This is the floor of a driverless truck's frame. Measure x from the centre line, y from the nose's outer face, in mm.

It meets the walls' inside faces: y = 6 out to x = ±309, then 15° back, R124 corners, x = ±544, and the rear wall at y = 975. The drive unit turns about (0, 300) and sweeps a radius of 168 here. It loads the floor with up to 15 kN through two 40 wide bars along y = 95 and 505. Its steering pinion turns above the floor about (189, 300), and the screw under the pinion is reached from below.

Threads needed from above:
- battery clamps, M8: (±522, 794 and 894)
- battery strips, M6: (0 and ±420, 764 and 924)
- pump, M8: (385 and 455, 150)
- pedals, M6: (−527 and −383, 390 and 510)

M12 bolts pass at (±370, 445). Cables cross near (335, 78), (335, 515) and (−130, 690). Dry hall, 60 a year.

One flat plate can carry every position in the list, so I laser-cut its outline, its openings and the two bolt holes from 12 mm S355. The sixteen thread holes are drilled, 6.8 for M8 and 5 for M6, and then tapped, because a hole of 5 is too narrow for a clean laser cut through 12. The model still has these holes at the threads' full 8 and 6. Twelve millimetres give an M8 screw 1.5 diameters of thread and an M6 two, with no nuts underneath.

The outline follows the walls' inside faces without a gap, so the plate also sets the walls' places when the frame is welded.

The opening for the drive unit has a radius of 180. That leaves 12 round the sweep of 168, and 5 of plate before the near face of each bar, so it can hardly grow. An R50 lobe extends it to x = 239.

The three cable ways are 110 x 45, 90 x 90 and 80 x 50, with R15 corners that spare the leads and the plate a sharp notch. Those corners don't blunt the edges on the plate's two faces, which the laser leaves sharp and which could chafe a lead, so I have these edges rounded by 1 all round before the frame is painted. The M12 bolts get 13.5 holes.

The part in CadQuery (millimetres):

```python
"""Floor plate."""

import math
import cadquery as cq

SIDES = (1, -1)
CLEAR = {3: 3.4, 4: 4.5, 5: 5.5, 6: 6.6, 8: 9, 10: 11, 12: 13.5, 20: 22}  # clearance holes, ISO 273
HALF, NOSE, FACET, CORNER_R, WALL = 550, 310, 15, 130, 6
INSIDE = HALF - WALL
BODY_END = 995
PLATE = 12
REAR_T = 20
REAR_Y = BODY_END - REAR_T
PEDALS, PEDAL_BOLT = [(-455, 390), (-455, 510)], 72
DRIVE_Y = 300
MODULE = 3
RING_TEETH = 105
PINION_TEETH = 21
PINION_X = MODULE * (RING_TEETH + PINION_TEETH) / 2
CASTOR_X = 370
DROOP_Y = 445
BATTERY_Y = 844
SLIDE_PITCH = 160
SLIDE_SCREWS = (-420, 0, 420)
CLAMP_X = 522
CLAMP_PITCH = 100
PACK_AT = (420, 250)


def tan(degrees):
    return math.tan(math.radians(degrees))


def belt(a, b):
    """The outline that a belt takes round two circles (x, y, radius), side by side along x."""
    (xa, y, ra), (xb, _, rb) = a, b
    c = (ra - rb) / (xb - xa)
    s = math.sqrt(1 - c**2)
    return (
        cq.Workplane("XY")
        .moveTo(xa + ra * c, y + ra * s)
        .threePointArc((xa - ra, y), (xa + ra * c, y - ra * s))
        .lineTo(xb + rb * c, y - rb * s)
        .threePointArc((xb + rb, y), (xb + rb * c, y + rb * s))
        .close()
    )


def inner_corner(gap=0):
    """The right front corner of what lies inside the walls."""
    inset = WALL + gap
    crease = NOSE - inset * tan(FACET / 2)
    return [(crease, inset, 8), (HALF - inset, inset + (HALF - inset - crease) * tan(FACET), CORNER_R - inset)]


corner = inner_corner()
right = [(x, y) for x, y, r in corner] + [(INSIDE, REAR_Y)]
floor = cq.Workplane("XY").polyline(right + [(-x, y) for x, y in right[::-1]]).close().extrude(PLATE)
for x, y, r in corner:
    floor = (
        floor.edges("|Z")
        .filter(lambda e: math.hypot(abs(e.Center().x) - x, e.Center().y - y) < 0.01)
        .fillet(r)
    )

floor = floor.cut(belt((0, DRIVE_Y, 180), (PINION_X, DRIVE_Y, 50)).extrude(PLATE))  # the drive unit goes through here

for x0, x1, y0, y1 in ((280, 390, 55, 100), (290, 380, 470, 560), (-170, -90, 665, 715)):
    way = (
        cq.Workplane("XY", origin=(x0, y0, 0))
        .box(x1 - x0, y1 - y0, PLATE, centered=False)
        .edges("|Z")
        .fillet(15)
    )
    floor = floor.cut(way)  # cable ways
    floor = (
        floor.edges(cq.selectors.BoxSelector((x0 - 1, y0 - 1, -1), (x1 + 1, y1 + 1, PLATE + 1)))
        .edges("not |Z")
        .fillet(1)  # on both faces, so that no sharp edge chafes a lead
    )

floor = (
    floor.copyWorkplane(cq.Workplane("XY", origin=(0, 0, PLATE)))
    .pushPoints([(s * CASTOR_X, DROOP_Y) for s in SIDES])
    .hole(CLEAR[12])
    .pushPoints([(s * CLAMP_X, BATTERY_Y + k * CLAMP_PITCH / 2) for s in SIDES for k in SIDES])
    .hole(8)
    .pushPoints([(PACK_AT[0] + s * 35, PACK_AT[1] - 100) for s in SIDES])
    .hole(8)
    .pushPoints([(x + s * PEDAL_BOLT, y) for x, y in PEDALS for s in SIDES])
    .hole(6)
    .pushPoints([(x, BATTERY_Y + s * SLIDE_PITCH / 2) for x in SLIDE_SCREWS for s in SIDES])
    .hole(6)
)

result = floor
```
